Needed: the hard core of a robotic fingertip, which a soft pad surrounds. Datum: the end joint's axis y, x toward the tip, z to the back.

- Joint: 3.4 mm hexagon shaft, driven with up to 0.75 N m, through -25 to 90 degrees.
- On the shaft sits a wheel 3 mm thick, in a shield of 4.5 mm outer radius that stays with the neighbouring link.
- That link's fork is 6.2 mm wide. Its nose ends at x 4.1, above z 3.6. A thrust ring inside it hangs lower, to z 2.9, and ends at x 3.2.
- Pad: bonded on from x 8. Its outside runs to x 27, about 18 mm wide, from z -7 to z 12 at its root.
- Load: 15 N upward on the pad at x 17, and the same hand walks on these tips.
- 500 a year.

A fingertip that is walked on wants a stiff core and as much soft pad below it as possible. The core is milled from 7075-T6 in one piece, a tongue and a stem.

The tongue is 5.8 mm thick, 0.2 mm clear of the fork on each side. A 3.1 mm slot straddles wheel and shield, and a broached hexagon through both cheeks takes the torque. A hollow in its back lets it stretch back under the fork's nose. The cheeks there are 2.7 x 4.75 mm together, so the full 0.75 N m causes about 74 MPa.

The stem is 10 mm wide and 10.3 mm deep, a large face for the bond. It ends at x 21 with 4 mm radii, which leaves 6 mm of pad at the tip and 3 to 4 mm underneath.

CAD program (OpenSCAD, mm):

```openscad
// Tip frame.

$fn = 96;
eps = 0.01;

HEX = 3.4;  // the joint's worm drive shaft's width across flats
HEX_PILOT = 0.1;  // hexagon holes: broached with round corners from a drill 0.1 under the flats, and countersunk
HEX_LEAD = 0.4;
HEX_CORNER = 0.2;
TONGUE_HALF = 2.9;
TONGUE_R = 3.3;
TONGUE_SKIRT = 1;
WHEEL_SLOT = 3.1;
WHEEL_ROOM = 5.5;
NECK_START = 4.1;  // the hollow in a tongue's back clears the thrust ring, and its floor stops on the fork's nose
NECK_FLOOR = 1.2;
NECK_R = 1.7;
BARREL_START = 8;
STEM = [10, 10, 21, 2];  // tip frame's stem: width, height, end, centre height
STEM_R = 4;

// Places an (x, z) profile at y and extrudes it toward -y.
module side(y, depth) {
    translate([0, y, 0]) rotate([90, 0, 0]) linear_extrude(depth) children();
}

function polar(r, angle) = [r * cos(angle), r * sin(angle)];

// The outline that runs anticlockwise round circles [x, y, r]; a negative radius is a hollow, 0 a corner.
function belt(circles) =
    let (
        n = len(circles),
        normals = [
            for (i = [0 : n - 1])
                let (a = circles[i], b = circles[(i + 1) % n], d = [b[0] - a[0], b[1] - a[1]])
                atan2(d[1], d[0]) - acos((a[2] - b[2]) / norm(d))
        ]
    )
    [
        for (i = [0 : n - 1])
            let (
                c = circles[i],
                r = c[2],
                enter = normals[(i + n - 1) % n],
                sweep = normals[i] - enter,
                turn = sweep - 360 * floor(sweep / 360) - (r < 0 ? 360 : 0),
                steps = max(1, ceil(abs(turn) / 360 * $fn))
            )
            for (k = [0 : (r == 0 ? 0 : steps)])
                [c[0], c[1]] + polar(r, enter + turn * k / steps)
    ];

module hexagon(flats, radius) {
    offset(r = radius) offset(delta = -radius)
        circle(d = flats / cos(30), $fn = 6);
}

// A broached hole for a joint's shaft; its countersunk mouth turns the shaft's corners into line.
module hexagon_hole(size, depth) {
    pilot_r = (size - HEX_PILOT) / 2;
    translate([0, 0, -eps]) {
        cylinder(h = HEX_LEAD + eps, r1 = pilot_r + HEX_LEAD + eps, r2 = pilot_r);
        linear_extrude(depth + 2 * eps) hexagon(size, HEX_CORNER);
    }
}

// Two cheeks that straddle the wheel and its shield; the neck is hollowed for 25 degrees of overstretch.
module tongue() {
    end = BARREL_START + 1;
    neck = belt([
        [0, 0, TONGUE_R],
        [0, -TONGUE_SKIRT, TONGUE_R],
        [WHEEL_ROOM, -TONGUE_R, 0],
        [end, -TONGUE_R, 0],
        [end, 4, 0],
        [BARREL_START, 4, 0],
        [BARREL_START - NECK_R, NECK_FLOOR + NECK_R, -NECK_R],
        [NECK_START, NECK_FLOOR + NECK_R, -NECK_R]
    ]);
    difference() {
        side(TONGUE_HALF, 2 * TONGUE_HALF) polygon(neck);
        translate([0, 0, -5]) linear_extrude(10)
            offset(r = 1.3) offset(delta = -1.3)
                translate([-6, -WHEEL_SLOT / 2]) square([WHEEL_ROOM + 6, WHEEL_SLOT]);
        translate([0, TONGUE_HALF, 0]) rotate([90, 0, 0])
            hexagon_hole(HEX, 2 * TONGUE_HALF);
    }
}

module stem(start) {
    width = STEM[0];
    end = STEM[2];
    bottom = STEM[3] - STEM[1] / 2 - 0.3;
    top = STEM[3] + STEM[1] / 2;
    side(width / 2, width) hull() {
        translate([start, bottom]) square([1, top - bottom]);
        for (z = [bottom + STEM_R, top - STEM_R])
            translate([end - STEM_R, z]) circle(r = STEM_R);
    }
}

union() {
    tongue();
    stem(BARREL_START);
}
```
